Two of these beams tie together the side housings of a field robot, so ten a year. Measure from the beam's centre. The housings' faces are 1250 apart, and an M8 screw enters each end on the centre line, 20 mm deep. Brackets under the ends reach 120 mm inward. Lid, bracket and rails bear on faces 20 mm from the centre line.

Four rails, tapped M5 in their ends, butt against the inner face at mid-height, 165 and 555 mm either side of the middle. They must be screwed on from the outer side. Laser-head guides, curtain strips and a radio mast also fasten to it, and we want to be able to shift them. When one wheel rides over a clod, each end sees 870 N up or down with both ends held level. It works outdoors.

Fixings that must shift along a beam call for slots, so I take 40 x 40 slotted profile in 6063-T6, sawn to 1250. It needs no machining for the guides, strips and mast.

At the bracket's toe the load gives 870 × (625 − 120) = 440 Nm. The section modulus is about 5450 mm³, so the stress is 81 MPa, about half of what the alloy yields at.

The profile's 6.8 mm core hole is tapped M8 for 22 mm at both ends. For each rail a 5.5 mm hole crosses the core at mid-height. An M5 screw head is 8.5 across and the slot's mouth only 8.2, so the outer lips are opened to 9 mm there. The head then bears on the slot's floor, and a 40 mm screw reaches 12 mm into the rail. The beam is left bare, since 6063 stands the weather.

The model, in FreeCAD:

```python
"""Cross member."""

import FreeCAD as App
import Part
from FreeCAD import Vector

SIDE_X = 625
PROFILE, SLOT_W, SLOT_LIP, SLOT_DEPTH, SLOT_ROOM, CORE_D = 40, 8.2, 4.3, 12.2, 20, 6.8  # 40 x 40 profile, slot 8
RAIL_X = (-555, -165, 165, 555)
AFT = Vector(0, 1, 0)
CLEAR = {3: 3.4, 4: 4.5, 5: 5.5, 6: 6.6, 8: 9}


def drill(part, *rows):
    """Cuts rows of holes in the part."""
    return part.cut([Part.makeCylinder(d / 2, depth, point, way) for at, way, d, depth in rows for point in at])


SLOT_FLOOR = PROFILE / 2 - SLOT_DEPTH
QUARTER = [(PROFILE / 2, -PROFILE / 2), (PROFILE / 2, -SLOT_W / 2), (PROFILE / 2 - SLOT_LIP, -SLOT_W / 2), (PROFILE / 2 - SLOT_LIP, -SLOT_ROOM / 2),
           (SLOT_FLOOR + 4.6, -SLOT_ROOM / 2), (SLOT_FLOOR, 4.6 - SLOT_ROOM / 2)]
QUARTER = [(PROFILE / 2 - 0.6, 0.6 - PROFILE / 2), (PROFILE / 2, 2 - PROFILE / 2), *QUARTER[1:], *[(x, -y) for x, y in QUARTER[:0:-1]], (PROFILE / 2, PROFILE / 2 - 2)]


def four_ways(points):
    return [[(c * x - s * y, s * x + c * y) for x, y in points] for c, s in ((1, 0), (0, 1), (-1, 0), (0, -1))]


def polygon(points):
    """Closed wire across the member, at its -x end."""
    return Part.makePolygon([Vector(-SIDE_X, y, z) for y, z in [*points, points[0]]])


PROFILE_OUTLINE = [point for side in four_ways(QUARTER) for point in side]
PROFILE_VOIDS = four_ways([(12, 12), (18, 12), (18, 17), (17, 18), (12, 18)])
# Rows of holes: places, way, diameter, depth
MEMBER_END_HOLES = [([Vector(s * SIDE_X, 0, 0)], Vector(-s, 0, 0), 8, 22) for s in (-1, 1)]  # threaded
MEMBER_RAIL_HOLES = [([Vector(x, -PROFILE / 2, 0) for x in RAIL_X], AFT, 9, SLOT_LIP + 1),
                     ([Vector(x, -SLOT_FLOOR, 0) for x in RAIL_X], AFT, CLEAR[5], 2 * SLOT_FLOOR)]


def make_cross_member():
    """Its outer face is -y."""
    wires = [polygon(PROFILE_OUTLINE), *[polygon(void) for void in PROFILE_VOIDS]]
    part = Part.Face(wires, "Part::FaceMakerBullseye").extrude(Vector(2 * SIDE_X, 0, 0))
    part = part.cut(Part.makeCylinder(CORE_D / 2, 2 * SIDE_X, Vector(-SIDE_X, 0, 0), Vector(1, 0, 0)))
    return drill(part, *MEMBER_END_HOLES, *MEMBER_RAIL_HOLES)


result = make_cross_member()
Part.show(result)
```
